Design the handle of a quarter-turn shut-off valve for a cooling cabinet, 1,500 a year (five in each).

The valve's shaft ends in a 13.9 square, 11.5 high, with an M6 thread in its end for a screw and a 24 washer. Measure from the shaft's axis. A bought locking plunger with an M12 thread, 12 long, must sit at a radius of 70 and point down at a fixed plate 1 below the handle.

Two screw heads, 13 in diameter, stand on that plate at a radius of 35, at 45° outside each end of the 90° travel. They are to stop the handle 2° past either end, so that the plunger finds its hole first.

Turning should need no more than 250 N; a careless pull may be 400 N. Our tumbler takes nothing over 300 long. Wet hands, and some drips.

Length is what makes the valve light to turn, and the tumbler sets its limit. The handle is 293 overall and reaches 270 from the shaft, so 250 N near its end gives about 65 N·m.

It is 12 mm stainless 304. That takes the plunger's whole thread, and stands 0.5 above the shaft's square, so the washer clamps the handle and not the shaft.

The stops set the width. At 43° from the handle's axis a head's centre lies 35 × sin 43° = 23.9 away; less its radius of 6.5, that leaves 17.4 each side, or 34.7 in all. A round hub of radius 23 surrounds the 14.2 square hole and passes inside the heads.

Just outside the hub 400 N gives 400 × 243 / 2,414 = 40 MPa. From 90 outwards the handle tapers to a round end, 24 wide.

It is laser cut, drilled and tapped, tumbled so that no edge cuts a hand, and passivated.

The part in CadQuery (millimetres):

```python
"""Lever. As wide as makes it meet the fixed plate's two screw heads, just past open and shut."""

from math import radians, sin
import cadquery as cq

PAD_PCD = 70
STEM_SQUARE = 14
STEM_FLATS = STEM_SQUARE - 0.1  # the shaft's square, at the middle of d11
LEVER_T = 12
LEVER_LONG = 270
NOTCH_R = 70
OVERTRAVEL = 2  # degrees past the plate's end holes, so that the plunger finds them before the lever meets its stops

half = PAD_PCD / 2 * sin(radians(45 - OVERTRAVEL)) - 6.5
result = (
    cq.Workplane("XY")
    .polyline([(0, -half), (90, -half), (LEVER_LONG - 12, -12), (LEVER_LONG - 12, 12), (90, half), (0, half)])
    .close()
    .extrude(LEVER_T)
    .moveTo(0, 0)
    .circle(23)
    .extrude(LEVER_T)
    .moveTo(LEVER_LONG - 12, 0)
    .circle(12)
    .extrude(LEVER_T)
    .moveTo(0, 0)
    .rect(STEM_FLATS + 0.3, STEM_FLATS + 0.3)
    .cutBlind(LEVER_T)
    .moveTo(NOTCH_R, 0)
    .circle(12 / 2)  # M12
    .cutBlind(LEVER_T)
)
```
